The filtering part of a turbine oil cartridge fits in a ring-shaped space and passes oil from outside to inside.

Space and neighbours:
- It wraps on a perforated steel tube, 50 mm outside and 470 mm long, and is flush with it at both ends.
- Each end stands in an end cap 73.4 mm inside, buried 4.3 mm in epoxy.
- Its two lengthwise edges are joined by adhesive paste under a clamp, which must reach them from outside. The finished joint must stay within a 36.7 mm radius.

Duty:
- 10 micrometres(c), beta 1000, at 200 l/min.
- At least 0.6 m² of free area.
- 10.3 bar difference when clogged, without tearing or closing its drainage.
- Mineral oil, -10 to +100 °C, six months.

The shop has no blade pleater. It needs 6,000 a year.

A smooth wrap would give about 0.11 m², so the medium is pleated. Graded glass microfibre paper does the filtering. It lies between polyester scrims and two 304 wire cloths, which carry it through the folds and keep drainage open. The five webs total 0.7 mm and are folded together in one pass on the feed-and-bend machine.

Inside fold radii of 0.35 mm spare the glass. Each root is then 2.1 mm wide, and no more than 77 fit round the tube. I use 72, with 0.17 mm between roots. The free area is 71 × 23.3 × 461 mm = 0.76 m².

The pack is 73 mm across, 0.2 mm clear of the caps on each side, and its roots press lightly on the tube.

At the joint one pleat has no tip. Its two flanks lie face to face and end at a 35 mm radius, edges outward, where a clamp can reach them. Rating and pressure loss remain to be tested.

The part in FreeCAD (millimetres):

```python
"""Pleat pack. Outer mesh, filter medium and inner mesh, pleated together; drawn as one sheet without weave or pores"""

import FreeCAD as App
import Part
from FreeCAD import Vector
from math import atan2, cos, degrees, pi, radians, sin, sqrt

PACK_L = 470
CORE_D = 50
PLIES = [
    ("304 wire cloth, annealed, plain weave, 80 mesh, wire 0.08, aperture 0.24, 56% open, 250 g/m2", 0.16),
    ("polyester spunbond scrim, 15 g/m2", 0.04),
    ("glass microfibre paper, graded, resin-bound, beta 1000 at 10 micron(c) to ISO 16889, 75 g/m2", 0.3),
    ("polyester spunbond scrim, 15 g/m2", 0.04),
    ("304 wire cloth, annealed, plain weave, 100 mesh, wire 0.08, aperture 0.17, 47% open, 315 g/m2", 0.16),
]
PACK_T = sum(thickness for _, thickness in PLIES)
PACK_D = 73
PLEATS = 72
FOLD_R = PACK_T / 2  # inside each fold
ROOT_R = CORE_D / 2 - 0.05  # wrapped tight: the inner cloth presses on the core
EDGE_R = 35
HALF_PITCH = 180 / PLEATS


def polar(radius, angle):
    """The vector of a length at an angle from +x."""
    return Vector(radius * cos(radians(angle)), radius * sin(radians(angle)), 0)


ROOT_CENTRE = polar(ROOT_R + PACK_T + FOLD_R, -HALF_PITCH)
TIP_CENTRE = Vector(PACK_D / 2 - PACK_T - FOLD_R, 0, 0)
SPAN = TIP_CENTRE - ROOT_CENTRE
LEG = sqrt(SPAN.Length**2 - (PACK_T + 2 * FOLD_R) ** 2)
LEG_ANGLE = degrees(atan2(SPAN.y, SPAN.x) - atan2(PACK_T + 2 * FOLD_R, LEG))


def leg_start(depth):
    """Where the first leg leaves its root fold, at a depth from the clean face."""
    return ROOT_CENTRE + polar(FOLD_R + PACK_T - depth, LEG_ANGLE + 90)


def star(depth):
    """The area inside the pleated surface at a depth from the clean face."""
    # each pleat is symmetric about its centreline, here the x axis
    p1 = leg_start(depth)
    p2 = p1 + polar(LEG, LEG_ANGLE)
    p3 = Vector(p2.x, -p2.y, 0)
    p4 = Vector(p1.x, -p1.y, 0)
    p5 = App.Rotation(Vector(0, 0, 1), 2 * HALF_PITCH).multVec(p1)
    tip_top = TIP_CENTRE + Vector(FOLD_R + depth, 0, 0)
    root_bottom = polar(ROOT_R + depth, HALF_PITCH)
    pleat = [
        Part.makeLine(p1, p2),
        Part.Arc(p2, tip_top, p3).toShape(),
        Part.makeLine(p3, p4),
        Part.Arc(p4, root_bottom, p5).toShape(),
    ]
    edges = [
        edge.rotated(Vector(0, 0, 0), Vector(0, 0, 1), 2 * HALF_PITCH * i)
        for i in range(PLEATS)
        for edge in pleat
    ]
    return Part.Face(Part.Wire(edges))


def pack_section():
    """The pleated webs curled into a tube; along +x their two end flanks lie face to face, edges outward."""
    gap = 2 * pi * EDGE_R / PLEATS
    opening = Part.makePlane(PACK_D / 2, gap, Vector(EDGE_R, -gap / 2, 0))
    return star(PACK_T).cut(star(0)).cut(opening)


result = pack_section().extrude(Vector(0, 0, PACK_L))
Part.show(result)
```
